An expansion vessel stands on a half-inch threaded neck above a steel deck. The neck carries its weight but mustn't take side loads, so the vessel has to be steadied higher up.

Positions are from the vessel's axis and the deck's top face:
- Vessel: 250 mm in diameter, 7 kg empty. It travels empty, and shocks of 0.7 g load the support with about 50 N.
- Neck: steel, 26 mm outside with a 14 mm bore, 160 mm long. It passes through the deck and is held 68 mm below the deck's top face.
- Strap: a stock M10 U-bolt round the vessel, 525 mm up, its legs 260 mm apart and pointing to the front.
- Deck: 5 mm plate with two 11 mm holes, 165 mm in front of the axis and 60 mm to each side of it.
- On the left stands a heat exchanger. Its foot, 10 mm high, begins 102.5 mm from the axis, and its body 145 mm from it.
- Behind the vessel stands a steel pipe, 114.3 mm in diameter and strapped to the frame. Its axis is 268 mm behind the vessel's. The nearest angle that holds it is 40 x 40 x 5 mm steel, spans 980 mm and lies 325 mm above the deck.

The support must come off for service. Indoor air, 300 a year.

A single folded plate reaches from the deck to the strap. It is 5 mm S235, laser cut, folded once and powder coated, with no weld.

The plate stands against the vessel's front. Its foot is folded forward by 60 mm, with two 11 mm holes over those in the deck.

The outline is a T. The stem is 200 mm wide, which passes the exchanger's foot by 2.5 mm. Only at the strap does it widen to a bar of 284 x 40 mm, as the U-bolt's legs are 260 mm apart. The bar clears the exchanger's body by 3 mm.

Front to back is the weak direction. At the bend, 50 N x 515 mm / 833 mm³ gives 31 MPa, far below yield. The top moves by about 6 mm if the stand takes the whole load alone. That is the price of a plain plate without ribs.

It is too much for the neck, which is far stiffer. Alone under the same load, the neck gives only 50 N x (593³ - 433³) mm³ / (3 x 200,000 MPa x 20,500 mm⁴) = 0.5 mm at the strap. So with the stand alone, it would take most of a shock from front to back, which it mustn't. For travel, the vessel is therefore lashed to the pipe behind it, just above the bar, with a wooden block in the 86 mm gap between them. The block is cut to fit, so that the lashing doesn't pull the neck over.

The pipe itself hardly bends. The angle that holds it gives about 50 N x (980 mm)³ / (48 x 200,000 MPa x 54,000 mm⁴) = 0.09 mm, even with the whole load at its middle. That leaves the neck about 50 N x 0.09 / (0.09 + 0.5) = 8 N, which bends it with only 3 MPa. Lashing and block come out on site.

The part in CadQuery (millimetres):

```python
"""Vessel stand, drawn upside down: -y points up from the deck's top face, and -z to the front.

z = 0 is the face against the vessel, 125 mm in front of the vessel's axis.
The plate is soft from front to back: for travel, the vessel is lashed to the pipe behind it.
"""

import cadquery as cq

STEEL = 5
SIDES = (-1, 1)
HX = (385, 985)
HX_PORTS = 825
HX_STAND = 25
HX_TOP = 1405
HX_LOW = HX_TOP - HX_PORTS
VESSEL_D = 250
VESSEL_STRAP_Z = 1000
STAND, STAND_BAR, STAND_BOLTS = (200, 60), (284, 40), (120, 40)  # the vessel's stand: stem and foot, cross bar, bolts
DECK_TOP = HX_LOW - (HX[1] - HX_PORTS) / 2 - HX_STAND
U_BOLT = 10

rise = VESSEL_STRAP_Z - DECK_TOP

# stem and foot, one folded sheet
stand = (
    cq.Workplane("YZ")
    .moveTo(-rise, 0)
    .lineTo(-2 * STEEL, 0)
    .tangentArcPoint((0, -2 * STEEL), relative=False)
    .lineTo(0, -STAND[1])
    .lineTo(-STEEL, -STAND[1])
    .lineTo(-STEEL, -2 * STEEL)
    .tangentArcPoint((-2 * STEEL, -STEEL), relative=False)
    .lineTo(-rise, -STEEL)
    .close()
    .extrude(STAND[0] / 2, both=True)
)

# cross bar
stand = stand.union(cq.Workplane("XY").center(0, -rise).rect(*STAND_BAR).extrude(-STEEL))

# holes for the U-bolt and for the foot's bolts
stand = (
    stand.copyWorkplane(cq.Workplane("XY"))
    .pushPoints([(s * (VESSEL_D + U_BOLT) / 2, -rise) for s in SIDES])
    .hole(11, STEEL)
    .copyWorkplane(cq.Workplane("ZX"))
    .pushPoints([(-STAND_BOLTS[1], s * STAND_BOLTS[0] / 2) for s in SIDES])
    .hole(11, STEEL)
)

result = stand
```
